- Guides a lifting rod inside a fixed tube, ends its upward travel and carries a bearing housing. Datum: the bush's lower end, z = 0.
- Rod: nickel-plated copper, 17.985 mm in diameter, 34 mm long. Its top moves from z = 32.5 to a stop at z = 52.7. A nut of 14 mm diameter on top of it must pass on upward.
- Tube: 24.0 mm bore, open at z = 53. About 17 cm³/s of air must pass between bush and tube.
- Locating disc: 18.0 mm bore, clamped between z = 54.5 and 56.5.
- Bearing housing: M18 × 1 thread, from z = 56.5 to 61.5.
- A stalled motor pulls the housing up with about 400 N, or presses the rod onto the upper stop with about 200 N.
- The bush must be held against turning while the housing is tightened.
- Greased, in air, up to about 135 °C. 2,000 a year.

CuSn12 bronze runs well on nickel with little grease. The bush is turned, and its 18.00 mm bore is finished afterwards for 0.015 mm of play. The finishing tool needs somewhere to run out, so the last 4 mm under the stop are relieved to 18.4 mm. About 30 mm of rod stays guided at either end of travel.

The stop is the step from 18 to 14.5 mm, which still passes the nut.

Only the lowest 24 mm fit the tube, at 23.97 mm. Two flats 21 mm apart let air past this foot and take a spanner; above it the body is 21 mm and leaves 1.5 mm all round. Its shoulder bears on the disc, and the M18 × 1 neck centres the disc and takes the housing. At the thread's root 400 N gives about 7 MPa.

The part in OpenSCAD (millimetres):

```openscad
// Guide bush.

$fn = 96;

FIT = 0.03;  // play of a sliding or centring fit, off the shaft
EDGE = 0.3;
FINE = 1;  // pitch of the M18 thread
LENGTH = 115;
SPIGOT_L = 3;
BASE_RIM = 5;
BASE_T = BASE_RIM + SPIGOT_L;
SPAN = 23.8;
PLATE_T = 2;
PLATE_Z = BASE_T + SPAN;
LEAD = 1.411;
TURNS = 14.3;
STROKE = LEAD * TURNS;
CUFF_L = 2.5;
BELLOWS_Z = PLATE_Z + PLATE_T;
TUBE_BORE = 24;
TUBE_Z = 57.5;
TUBE_FLOOR = 2.5;
ROD_D = 18;
HEAD_L = 34;
ROD_Z = BELLOWS_Z + CUFF_L;
STEM_L = TUBE_Z + TUBE_FLOOR - ROD_Z;
ROD_L = STEM_L + HEAD_L;
NUT_Z = ROD_Z + ROD_L;
PLENUM_H = 1;
BUSH_Z = 61.5;
BUSH_D = 21;
BUSH_FOOT_L = 24;
BUSH_BORE = 14.5;
NECK_D = 18;
NECK_L = 7;
BUSH_SEAT = LENGTH + PLENUM_H - BUSH_Z;
BUSH_STOP = NUT_Z + STROKE - BUSH_Z;  // the rod's upper stop
BUSH_L = BUSH_SEAT + NECK_L;
RELIEF_D = 18.4;  // the hone runs out here, under the stop
RELIEF_L = 4;
eps = 0.01;

foot = TUBE_BORE - FIT;
neck = NECK_D - FIT;

module bush_profile() {
    polygon([
        // outside, from the foot up to the neck
        [foot / 2 - EDGE, 0],
        [foot / 2, EDGE],
        [foot / 2, BUSH_FOOT_L - EDGE],
        [foot / 2 - EDGE, BUSH_FOOT_L],
        [BUSH_D / 2, BUSH_FOOT_L],
        [BUSH_D / 2, BUSH_SEAT],
        [neck / 2, BUSH_SEAT],
        [neck / 2, BUSH_L - 0.7 * FINE],
        [neck / 2 - 0.7 * FINE, BUSH_L],
        // bore, from the neck down to the foot
        [BUSH_BORE / 2, BUSH_L],
        [BUSH_BORE / 2, BUSH_STOP],
        [RELIEF_D / 2, BUSH_STOP],
        [RELIEF_D / 2, BUSH_STOP - RELIEF_L],
        [ROD_D / 2, BUSH_STOP - RELIEF_L],
        [ROD_D / 2, EDGE],
        [ROD_D / 2 + EDGE, 0]
    ]);
}

difference() {
    rotate_extrude() bush_profile();
    // for a 21 spanner; the air in the tube passes them
    for (side = [0, 1])
        mirror([0, side, 0])
            translate([-TUBE_BORE / 2, BUSH_D / 2, -eps])
                cube([TUBE_BORE, TUBE_BORE, BUSH_FOOT_L + 2 * eps]);
}
```
